- Job: identify a sealed, sterile pack of pipette tips on the shelf.
- Text: name, volume, lot and expiry, as four lines at 2.5 mm pitch, up to 32 mm long.
- Surface: the front wall of a clear PETG tub, leaning 3° from vertical. Measured from the bench, its flat part runs from 6 to 28 mm high, and it is about 97 mm long.
- The tips behind the wall should stay visible on both sides.
- Applied by machine after the pack is closed, then irradiated with it.
- Handled with gloves and stored at 4 to 40 °C; no load beyond rubbing in the carton.
- 500,000 a year, at the lowest cost.

Four lines at 2.5 mm pitch need 10 mm of height. A label 12.5 mm high leaves 1.25 mm above and below them, and 38 mm of length leaves 3 mm at each end of the longest line. That covers well under half the wall's length, so the tips can be seen on either side, and the label stays within the flat part of the wall.

It is self-adhesive paper, 0.1 mm thick, die cut from label stock. A steel-rule die makes this plain outline cheaply. The corners are rounded to 3 mm because a square corner is the first place to catch on a glove or carton and lift.

The model, in CadQuery:

```python
"""Label, lying flat with its printed side up. Its origin is the middle of its back, which goes 19 mm above the bench."""

import cadquery as cq

LABEL_T = 0.1
LABEL_L = 38
LABEL_H = 12.5
LABEL_R = 3

result = (
    cq.Workplane("XY")
    .rect(LABEL_L, LABEL_H)
    .extrude(LABEL_T)
    .edges("|Z")
    .fillet(LABEL_R)
)
```
